Two of these enclose the moving cable loop and the overrun stop at a robot's base, so 1,000 are needed a year.

- Heights are from the robot's seat. The cast base has a round rim of 433 mm radius from 130 to 160 mm, which may be tapped.
- Above, a column turns with its flat underside at 565 mm and its edge at 440 mm radius. The guard mustn't touch it. Outside that edge, at 460 mm radius, the column carries a screwed-in gauge whose pin hangs down to 550 mm.
- Parts inside reach out to 426 mm.
- A cable duct, 126 mm wide, stands in the guard's line at one place and fills the gap there up to 530 mm.
- One person must be able to take a shell off for cable service, with the robot in place.
- Chips, coolant mist, and knocks from boots and trolleys.

The shell is held only at its lower edge, so it needs stiffness of its own. A rolled sheet has that from its curve. I use 3 mm mild steel against knocks, and one shell weighs 13 kg, which one person can lift.

Each covers 171°. Two of them leave 18° for the duct, about 4 mm free on each side of it. Over the duct an opening 134 mm wide and 35 mm high is left under the column, where chips and a hand can get in. The shells can't close it: the duct needs a plate on its top, 126 mm wide and 30 mm high, in line with them. Being less than half a circle, a shell pulls straight off sideways once its screws are out, unless the column's gauge is on its side. The pin hangs 10 mm lower than the shell's top and would catch it, so the column is first turned until the gauge is over the other shell, or the gauge is unscrewed.

The inner radius is the rim's 433 mm. The sheet runs from 131 to 560 mm, 1 mm above the base's deck and 5 mm below the turning column, whose edge overhangs it by 4 mm and sheds chips.

Four M6 screws at 146 mm height, 49° apart, hold it to the rim. The blank is laser-cut flat with its holes, then rolled and powder-coated, so no press tool is needed.

The model, in build123d:

```python
"""Guard shell."""

import math
from typing import NamedTuple
from build123d import *

CLEARANCE = {3: 3.4, 4: 4.5, 5: 5.5, 6: 6.6, 8: 9, 10: 11, 12: 13.5, 16: 17.5, 20: 22, 24: 26}


def box_of(x0, x1, y0, y1, r=0):
    return [(x, y, r) if r else (x, y) for x, y in ((x0, y0), (x1, y0), (x1, y1), (x0, y1))]


CENTRE = [(0, 0)]


class Bolts(NamedTuple):
    """A pattern of like screws; grip is the thickness that they clamp."""
    spots: list
    size: int
    length: int
    grip: float


DECK_Z = 130
GUARD_R, GUARD_T, GUARD_TOP, GUARD_ARC = 433, 3, 560, 171
GUARD_SCREW_ANGLES, GUARD_SCREW_Z = (12, 61, 110, 159), 146
GUARD_BOLT = Bolts(CENTRE, 6, 12, GUARD_T)


def turned(profile, plane=Plane.XY, mode=Mode.ADD):
    """Revolves corners (diameter, z) about the plane's normal; a third number rounds that corner."""
    with BuildSketch(Plane(plane.origin, plane.x_dir, -plane.y_dir)) as outline:
        rounded_polygon([(d / 2, *rest) for d, *rest in profile])
    revolve(outline.sketch, Axis(plane.origin, plane.z_dir), mode=mode)


def rounded_polygon(corners, mode=Mode.ADD):
    """A polygon in the current sketch; a third number is that corner's radius."""
    points = [c[:2] for c in corners]
    if sum(a[0] * b[1] - a[1] * b[0] for a, b in zip(points, points[1:] + points[:1])) < 0:
        points.reverse()
    with BuildSketch() as shape:
        Polygon(*points, align=None)
        for x, y, radius in (c for c in corners if len(c) == 3):
            fillet(shape.vertices().sort_by_distance((x, y, 0))[0], radius)
    add(shape.sketch, mode=mode)


class Holes(NamedTuple):
    """Like drilled holes under a work plane; depth is that of the full diameter."""
    plane: Plane
    spots: list
    d: float
    depth: float
    thread: float = 0
    thread_depth: float = 0
    reamed: bool = False
    point: int = 140


class Seat(NamedTuple):
    """A round milled face or bore with its floor in the plane; clear is the diameter that is open before. A fit is finish-bored, with a lead-in."""
    plane: Plane
    d: float
    height: float
    clear: float = 0
    spots: list = CENTRE
    fit: bool = False


class Flat(NamedTuple):
    """A milled face, pocket or keyway with its floor in the plane and corners of radius r."""
    plane: Plane
    length: float
    width: float
    r: float
    height: float
    spots: list = CENTRE


class Ring(NamedTuple):
    """A milled ring with its floor in the plane: a groove, or the ledge round a spigot, which has a lead-in."""
    plane: Plane
    bore: float
    d: float
    height: float
    spigot: bool = False
    spots: list = CENTRE


LEAD_IN = 0.8


def passing(plane, bolts, depth=0):
    return Holes(plane, bolts.spots, CLEARANCE[bolts.size], (depth or bolts.grip) + 1)


def machined(*cuts):
    tools = []
    for cut in cuts:
        with BuildPart() as tool:
            if isinstance(cut, Flat):
                with BuildSketch():
                    if 2 * cut.r == cut.width:
                        SlotOverall(cut.length, cut.width)
                    else:
                        RectangleRounded(cut.length, cut.width, cut.r)
                extrude(amount=cut.height)
            elif isinstance(cut, Ring):
                mouth = [(cut.bore - 2 * LEAD_IN, cut.height), (cut.bore, cut.height - LEAD_IN)] if cut.spigot else [(cut.bore, cut.height)]
                turned([(cut.bore, 0), (cut.d, 0), (cut.d, cut.height), *mouth])
            elif isinstance(cut, Seat):
                mouth = [(cut.d, cut.height - LEAD_IN), (cut.d + 2 * LEAD_IN, cut.height)] if cut.fit else [(cut.d, cut.height)]
                turned([(0, 0), (cut.d, 0), *mouth, (0, cut.height)])
            else:
                wide, deep, d = (cut.d, cut.depth - 1, cut.d - 0.3) if cut.reamed else (cut.thread, cut.thread_depth, cut.d)
                mouth = [(wide, 0), (wide, -deep), (d, -deep)] if wide else [(d, 0)]
                turned([(0, 0), *mouth, (d, -cut.depth), (0, -cut.depth - d / 2 / math.tan(math.radians(cut.point / 2)))])
        tools += [cut.plane * Pos(*spot) * tool.solid() for spot in cut.spots]
    if tools:
        add(tools, mode=Mode.SUBTRACT)


def radial(radius, angle, z, plane=Plane.XY):
    """The work plane that touches a cylinder about the plane's normal."""
    return Plane(plane.location * Plane((*polar(radius, angle), z), (*polar(1, angle + 90), 0), (*polar(1, angle), 0)).location)


with BuildPart() as shell:
    with BuildSketch(Plane.XZ):
        rounded_polygon(box_of(GUARD_R, GUARD_R + GUARD_T, DECK_Z + 1, GUARD_TOP))
    revolve(axis=Axis.Z, revolution_arc=GUARD_ARC)
    machined(*(passing(radial(GUARD_R + GUARD_T, angle, GUARD_SCREW_Z), GUARD_BOLT) for angle in GUARD_SCREW_ANGLES))

result = shell.part
```
